Eight hooks hold a 35 kg tote under our gripper. They sit on two 16 mm stainless shafts that turn 30° to open. Please draw the hook, with the shaft's axis as origin.

The tote's wall is 3 mm thick, with its inner face 6 mm inboard of the axis, give or take 2.5 mm. The upper edge of its slot is 39 mm below the axis. The hook goes into that slot from inside. The gripper's tray lies between 23 and 26 mm below the axis; its opening has an edge 8.5 mm inboard, on which the shut hook should stop.

The load should keep the hook shut even if the motor lets go. Count on 172 N for one hook, for a tote that hangs on two corners with one hook of each pair bearing. Open, the hook must clear the wall. 4,000 a year, no paint near the totes.

To close itself, the hook must carry the tote inboard of the shaft. The wall always bears between 0.5 and 8.5 mm inboard, so the weight there turns the toe outward, further into the slot, until the shank meets the tray's edge.

The shank is 10 mm wide with its outer face 8.5 mm inboard, to match that edge. The toe's top is 41 mm below the axis, 2 mm under the slot's edge, so it slides in freely. It reaches 7 mm outboard, which puts it 13 mm past the wall's inner face. Turned 30°, its tip is about 14 mm inboard and clear of the wall.

If the load sat right at the toe's tip, the 4 x 10 mm shank would see 172 x 20.5/67 = 53 MPa in bending and 4 MPa in tension. So 4 mm sheet in 304 is enough. It needs no coating and welds to the stainless shaft. The outline is laser-cut and tumbled to take the edge off.

The model, in FreeCAD:

```python
"""Tote hook. Its toe reaches outward (+x), 13 into a slot under the tote's rim. The slot's edge lies inboard of the pivot, so the load holds it shut"""

import math

import FreeCAD as App
import Part
from FreeCAD import Vector

HOOK_T = 4
HOOK_THROAT = 8.5
LATCH_D = 16


def rounded(corners):
    """The face of a polygon, given counter-clockwise as (x, y, radius)."""
    points = [Vector(x, y, 0) for x, y, radius in corners]
    arcs = []
    for i, (x, y, radius) in enumerate(corners):
        point = points[i]
        back = (points[i - 1] - point).normalize()
        ahead = (points[(i + 1) % len(points)] - point).normalize()
        inward = (back + ahead).normalize()
        half = back.getAngle(ahead) / 2
        setback = radius / math.tan(half)
        middle = point + inward * (radius / math.sin(half) - radius)
        arcs.append((point + back * setback, middle, point + ahead * setback))

    edges = []
    for i, (start, middle, end) in enumerate(arcs):
        edges.append(Part.Arc(start, middle, end).toShape())
        edges.append(Part.LineSegment(end, arcs[(i + 1) % len(arcs)][0]).toShape())
    return Part.Face(Part.Wire(edges))


hook = rounded([(-HOOK_THROAT - 10, 12, 12), (-HOOK_THROAT - 10, -52, 5), (0, -52, 2), (7, -44, 1), (7, -41, 1), (-HOOK_THROAT, -41, 1), (-HOOK_THROAT, -12, 3), (12, -12, 10), (12, 12, 12)]).extrude(Vector(0, 0, HOOK_T))
hook = hook.cut(Part.makeCylinder(LATCH_D / 2 + 0.1, HOOK_T + 2, Vector(0, 0, -1)))

result = hook
Part.show(result)
```
